Front shell of the hand control for a patient hoist. Therapists hold it all day, drop it and wipe it. It weighs 0.3 kg without its cord. Stay within 120 × 215 mm and 16 mm deep.

The datum is the parting plane with the back shell, at the case's centre; y runs along the case and z toward the user.

- Back shell: four 2.9 mm tapping screws at x ±44, y −52 and 86, reaching 6.5 mm past the parting plane.
- Touch display, centred at y 14: board 70 × 120 × 1.6, four 2.2 × 6.5 tapping screws at x ±31, y −42 and 70. The glass, 66 × 104, stands 6 mm above the board; show 56 × 97 mm of it.
- Emergency stop at y −76: 16 mm thread, 19 mm collar, 19 mm nut behind a wall of 2.5.

Only 60 a year are needed.

At 60 a year a mould can't pay, and a shell with this many posts is slow to mill. It is sintered from black PA12 powder, which is tough enough to be dropped and needs no draft. As sintered, its skin is rough and porous and holds dirt, so it must be vapour-smoothed before it can be wiped clean.

The shell is 106 × 193 mm and 14 deep, with 2.5 mm walls. Below the screen it narrows to a 76 mm chin, which holds the stop button. The outer edges are rounded to 7 mm for the hand.

Four 8 mm posts take the back shell's screws in 2.3 mm holes, 10.5 deep, so the screws never bottom. Four 7 mm posts end 6.5 mm below the inner face, and the display's board lies on them. At 6 mm its glass would just meet the bare window edge, with nothing to seal it against a wet wipe or cushion it in a fall. The other 0.5 mm holds a ring of soft closed-cell foam, 3 mm wide and 1 mm thick before it is pressed, which is stuck round the window from behind. The parting is a plain butt joint, which alone would let a wet wipe in, so the shells are closed on a thin bead of silicone. The bead must be cut, and laid afresh, whenever the case is opened.

The window is 56 × 97 mm, in a 1 mm deep field of 80 × 124. The stop button's hole is 16.4 mm, in a full 2.5 mm wall so that its nut clamps firmly.

The model, in CadQuery:

```python
"""Pendant front."""

import cadquery as cq

PENDANT_W, PENDANT_L, PENDANT_CHIN_W, PENDANT_CHIN_L = 106, 193, 76, 24
PENDANT_FRONT = 14
PENDANT_WALL = 2.5
SCREEN_W, SCREEN_L, SCREEN_Y, WINDOW_W, WINDOW_L = 80, 124, 14, 56, 97
PENDANT_SCREWS = [(x, y) for x in (-44, 44) for y in (-52, 86)]
STOP_KEY_Y = -76
STOP_KEY_D = 16


def rounded(points):
    """A sketch through the corners (x, y, radius)."""
    corners = [(x, y) for x, y, _ in points]
    shape = cq.Sketch().polygon(corners + corners[:1])
    for x, y, radius in points:
        shape = shape.vertices(cq.selectors.NearestToPointSelector((x, y, 0))).fillet(radius).reset()
    return shape


def pendant_plan(inset):
    a, b, chin = PENDANT_W / 2 - inset, PENDANT_L / 2 - inset, PENDANT_CHIN_W / 2 - inset
    jaw = PENDANT_CHIN_L - PENDANT_L / 2 + inset
    half = [(chin, -b, 12 - inset), (chin, jaw - 6 - inset / 2, 3 + inset), (a, jaw + 8 - inset / 2, 14 - inset), (a, b, 12 - inset)]
    return rounded(half + [(-x, y, r) for x, y, r in reversed(half)])


def pendant_half(depth, inset):
    """One half of the case, up from the parting at z = 0; with inset, the room inside it."""
    return (
        cq.Workplane("XY")
        .placeSketch(pendant_plan(inset))
        .extrude(depth - inset)
        .faces(">Z")
        .edges()
        .fillet(7 - inset)
    )


DISPLAY_SCREWS = [(x, SCREEN_Y + y) for x in (-31, 31) for y in (-56, 56)]
DISPLAY_Z = PENDANT_FRONT - PENDANT_WALL - 6.5  # the glass stands 6 above the board; 0.5 is left for the pressed foam ring

inside = PENDANT_FRONT - PENDANT_WALL
front = pendant_half(PENDANT_FRONT, 0).cut(pendant_half(PENDANT_FRONT, PENDANT_WALL))

case_screws = cq.Workplane("XY").pushPoints(PENDANT_SCREWS)
front = front.union(case_screws.circle(4).extrude(inside + 0.5))
front = front.cut(case_screws.circle(1.15).extrude(10.5))

display_screws = cq.Workplane("XY", origin=(0, 0, DISPLAY_Z)).pushPoints(DISPLAY_SCREWS)
front = front.union(display_screws.circle(3.5).extrude(inside - DISPLAY_Z + 0.5))
front = front.cut(display_screws.circle(0.85).extrude(6))

screen = (
    cq.Workplane("XY", origin=(0, SCREEN_Y, PENDANT_FRONT))
    .rect(SCREEN_W, SCREEN_L)
    .extrude(-1)
    .edges("|Z")
    .fillet(3)
)
window = (
    cq.Workplane("XY", origin=(0, SCREEN_Y, PENDANT_FRONT))
    .rect(WINDOW_W, WINDOW_L)
    .extrude(-PENDANT_WALL)
    .edges("|Z")
    .fillet(1)
)
stop_key = (
    cq.Workplane("XY", origin=(0, STOP_KEY_Y, PENDANT_FRONT))
    .circle(STOP_KEY_D / 2 + 0.2)
    .extrude(-PENDANT_WALL)
)

result = front.cut(screen).cut(window).cut(stop_key)
```
